On a bench rig that points a small dish, this piece holds the fixed shaft level, 34 mm above the top of a base plate. Taking the shaft's axis at the front face as datum, the shaft brings a 76 mm flange with a 25 mm pilot 5 mm long and four 6.6 mm holes on a 60 mm circle, at 45° to the vertical, and a 13.5 mm spring with its M16 screw must pass in along the axis from behind; the base plate offers three 6.6 mm holes at 0 and ±30 mm across and two 5 mm dowels, 6 mm proud, at ±12 mm, all in a line 12 mm behind the face, and the plate ends 0.5 mm behind the face, so that the flange can hang 4 mm below the plate's top. Someone leaning on the dish sends 850 N straight back along the axis and 12 N m that tips the top back; it lives indoors, and two are made a year.

At the sole the load comes to 850 N × 34 mm + 12 N m = 41 N m. A section 76 wide and 24 thick sees 41,000 / 7,296 = 5.6 MPa, so light 6061 is ample and the thickness is there for the holes.

It is milled from block. Flange face, pilot bore and sole are cut in one set-up, because they set the shaft's height and squareness. The outline follows the flange: 76 wide with a round top of 38 radius.

The pilot bore is 6 deep for the 5 mm pilot, and a 17 mm hole runs on through for the spring and its screw. The flange takes four M6 threads 12 deep. The sole has three M6 threads 14 deep and two dowel holes 8 deep. Flange threads and outer sole threads cross at the same depth, and pass each other with 2.8 mm of metal between them.

The part in FreeCAD (millimetres):

```python
"""Pedestal."""

import math

import FreeCAD as App
import Part
from FreeCAD import Vector

AXIS_Z = 46
GIMBAL_ROLL = 45  # the flange's screws lie on the diagonals
EDGE = 0.5  # lead-ins and broken edges
SLIP = 0.02  # a pilot or spigot under its bore
PITCH = {2.5: 0.45, 3: 0.5, 4: 0.7, 5: 0.8, 6: 1, 16: 2}  # ISO 261 coarse
BASE_T = 12
PEDESTAL_T = 24
PEDESTAL_SCREWS, PEDESTAL_DOWELS = (-30, 0, 30), (-12, 12)
PEDESTAL_TAP = 14
PEDESTAL_HOLE = 17  # the mesh spring and its screw go in from behind
DOWEL_D = 5
DOWEL_PROUD = 6
FLANGE_D = 76
FLANGE_PCD = 60
PILOT_D, PILOT_L, FLANGE_TAP = 25, 5, 12


def tapped(d, depth, mouth, inward):
    """A blind tapped hole, drilled three pitches deeper than its thread."""
    pitch = PITCH[d]
    return [
        Part.makeCylinder(d / 2, depth, mouth, inward),
        Part.makeCylinder((d - pitch) / 2, depth + 3 * pitch, mouth, inward),
    ]


def bore(d, depth, mouth, inward, lead=EDGE):
    """A fitting hole with its lead-in."""
    return [
        Part.makeCylinder(d / 2, depth, mouth, inward),
        Part.makeCone(d / 2 + lead, d / 2, lead, mouth, inward),
    ]


def circle_of(pcd, start=0):
    return [polar_point(pcd / 2, start + 90 * k) for k in range(4)]


def polar_point(radius, angle):
    return Vector(radius * math.cos(math.radians(angle)), radius * math.sin(math.radians(angle)), 0)


FLANGE_HOLES = circle_of(FLANGE_PCD, GIMBAL_ROLL)

drop = AXIS_Z - BASE_T
r = FLANGE_D / 2
right, left = Vector(r, 0, -PEDESTAL_T), Vector(-r, 0, -PEDESTAL_T)
top = Part.Arc(right, Vector(0, r, -PEDESTAL_T), left).toShape()
sides = Part.makePolygon([left, Vector(-r, -drop, -PEDESTAL_T), Vector(r, -drop, -PEDESTAL_T), right])
profile = Part.Wire([top] + sides.Edges)
pedestal = Part.Face(profile).extrude(Vector(0, 0, PEDESTAL_T))

down = Vector(0, 0, -1)
holes = bore(PILOT_D, PILOT_L + 1, Vector(0, 0, 0), down)
holes.append(Part.makeCylinder(PEDESTAL_HOLE / 2, PEDESTAL_T, Vector(0, 0, 0), down))
for p in FLANGE_HOLES:
    holes += tapped(6, FLANGE_TAP, p, down)

up = Vector(0, 1, 0)
for x in PEDESTAL_SCREWS:
    holes += tapped(6, PEDESTAL_TAP, Vector(x, -drop, -PEDESTAL_T / 2), up)
for x in PEDESTAL_DOWELS:
    holes += bore(DOWEL_D + SLIP, DOWEL_PROUD + 2, Vector(x, -drop, -PEDESTAL_T / 2), up)

for hole in holes:
    pedestal = pedestal.cut(hole)

result = pedestal.removeSplitter()
Part.show(result)
```
